- The moving terminal of a vacuum interrupter: carries 1,250 A and 2,500 N to the moving contact.
- Datum: the field coil's seat, z = 0; outward is positive. The coil has a 6 mm floor with a 16 mm hole; a support tube of the same bore follows.
- A protective cup, 1 mm thick with a 35.1 mm hole, sits at z = 1.5. On it stands a bellows whose 35 mm cuff is brazed from z = 2.5 to 5.5.
- Guide bush: bore 30 mm, from z = 31.5 to 73.5, with three keys at 120°, each 7.9 mm wide, tips on 28.2 mm. The bush goes on over the outer end.
- Travel: 10 mm outward in service. At 12 mm the part must stop against the bush's lower end, about 32 mm outside, to save the bellows. Contact wear lets it sink 3 mm, and that must show at the bush's top.
- Outer end at z = 89.5: 28 mm round for a lead clamp, M10 push rod at 30 Nm. The bellows must not be twisted.
- Annealed by brazing at 900 °C. 20,000 a year.

I turn it from oxygen-free copper bar, with shoulders that locate everything brazed to it. A 15.9 mm spigot centres coil and support, a 39 mm collar carries the cup, and a 34.9 mm seat takes cup and cuff.

The shank is 29.9 mm, 0.1 under the bush's bore. Three keyways, 8 mm wide, stop it twisting. At z = 19.5 it steps up to 32 mm, and that shoulder meets the bush after exactly 12 mm.

The outer end is 28 mm, so the bush's keys pass over it. Flats 24 mm across and 8 mm high let a thin spanner hold the rod's torque. A groove 0.4 mm deep has its top edge 3 mm above the bush when new, and has just sunk in when the contacts are worn out.

The M10 thread sits in a 15 mm wire insert. At 30 Nm the copper round it sees about 30 MPa of shear, close to its limit when annealed, so this needs a test. The smallest section, at the flats, is 465 mm²: 2.7 A/mm². Nickel plating covers all but the braze seats.

CAD program (CadQuery, mm):

```python
"""Moving stem."""

from math import radians, tan
import cadquery as cq

BRAZE_PLAY = 0.1  # off the diameter of each brazed spigot
GUIDE_PLAY = 0.1  # off the sliding shank and off the keys
EDGE = 0.5
STROKE, OVERTRAVEL, WEAR = 8, 2, 3
TRAVEL = STROKE + OVERTRAVEL + 2  # to the stop: 1 for the breaker's setting, 1 for the brazed stack
TUBE_L = 120
SEAL_T = 1
CAP_H = 7
CAP_T = 1
RETAINER_H = 6
STEM_D, STEM_PROUD = 28, 16
SPANNER_AF, SPANNER_W, SPANNER_DOWN = 24, 8, 3  # for a thin spanner
MARK_W, MARK_DEPTH = 0.5, 0.4  # wear mark on the back, sunk in the bush when the contacts are worn out
GUIDE_D, SHANK_SUNK = 30, 3
KEYS, KEYWAY_W, KEYWAY_FLOOR, KEYWAY_R = 3, 8, 13.4, 2.5  # against twist
STOP_D, COLLAR_D, COLLAR_H = 32, 39, 1.5
SPIGOT_D, SPIGOT_L = 16, 8  # centres coil and support
ROD_SEAT, ROD_TAP_L, ROD_DRILL, ROD_DRILL_L = 11.95, 19, 10.5, 24  # DIN 8140 EG M10
PAD_H = 5
DRILL_POINT = 140
BELLOWS_BORE = 35
BELLOWS_L = 58
CUFF_L = 3
HOOD_T = 1
NECK_PROUD = 6
SLEEVE_L = 30
SHANK_D, CUFF_SEAT_D = GUIDE_D - GUIDE_PLAY, BELLOWS_BORE - BRAZE_PLAY
TUBE_Z = PAD_H + CAP_H + SEAL_T
TUBE_TOP = TUBE_Z + TUBE_L
CAP_TOP = TUBE_TOP + SEAL_T + CAP_H
BUSH_H = RETAINER_H + NECK_PROUD
HEIGHT = CAP_TOP + BUSH_H + STEM_PROUD
BELLOWS_Z = CAP_TOP - CAP_T - BELLOWS_L
STEM_Z = BELLOWS_Z - HOOD_T - COLLAR_H
STEM_L = HEIGHT - STEM_Z
CUFF_TOP = COLLAR_H + HOOD_T + CUFF_L
SHANK_L = STEM_L - STEM_PROUD - SHANK_SUNK
GUIDE_FROM = CAP_TOP - SLEEVE_L - TRAVEL - STEM_Z
SPANNER_FROM = STEM_L - SPANNER_DOWN - SPANNER_W
MARK_FROM = STEM_L - STEM_PROUD + WEAR - MARK_W


def flats(across, width):
    """What a pair of spanner flats takes away."""
    return cq.Workplane().pushPoints([(0, across), (0, -across)]).rect(across, across).extrude(width)


def tapped_hole(d, depth, drill, drill_depth):
    """The room of a blind tapped hole, from z = 0 downward."""
    point = drill / 2 / tan(radians(DRILL_POINT / 2))
    return (
        cq.Workplane("XZ")
        .polyline([(0, 0), (0, -drill_depth - point), (drill / 2, -drill_depth), (drill / 2, -depth),
                   (d / 2, -depth), (d / 2, 0)])
        .close()
        .revolve(360, (0, 0), (0, 1))
    )


body = cq.Workplane().circle(COLLAR_D / 2).extrude(COLLAR_H)
for d, h in (CUFF_SEAT_D, CUFF_TOP), (SHANK_D, SHANK_L), (STEM_D, STEM_L):
    body = body.union(cq.Workplane().circle(d / 2).extrude(h))
    body = body.faces(">Z").edges().chamfer(EDGE)
body = body.union(cq.Workplane().circle(STOP_D / 2).extrude(GUIDE_FROM))
body = body.union(cq.Workplane().circle((SPIGOT_D - BRAZE_PLAY) / 2).extrude(-SPIGOT_L))
body = body.faces("<Z").edges().chamfer(EDGE)

keyway = (
    cq.Workplane("XZ", origin=(0, -KEYWAY_FLOOR, (GUIDE_FROM + SHANK_L) / 2))
    .rect(KEYWAY_W, SHANK_L - GUIDE_FROM + 2 * KEYWAY_R)
    .extrude(KEYWAY_W)
    .edges("|Y")
    .fillet(KEYWAY_R)
)
for i in range(KEYS):
    body = body.cut(keyway.rotate((0, 0, 0), (0, 0, 1), i * 360 / KEYS))

body = body.cut(flats(SPANNER_AF, SPANNER_W).translate((0, 0, SPANNER_FROM)))
mark = (
    cq.Workplane()
    .box(STEM_D, STEM_D, MARK_W, centered=(True, False, False))
    .translate((0, STEM_D / 2 - MARK_DEPTH, MARK_FROM))
)
body = body.cut(mark)
body = body.cut(tapped_hole(ROD_SEAT, ROD_TAP_L, ROD_DRILL, ROD_DRILL_L).translate((0, 0, STEM_L)))

result = body
```
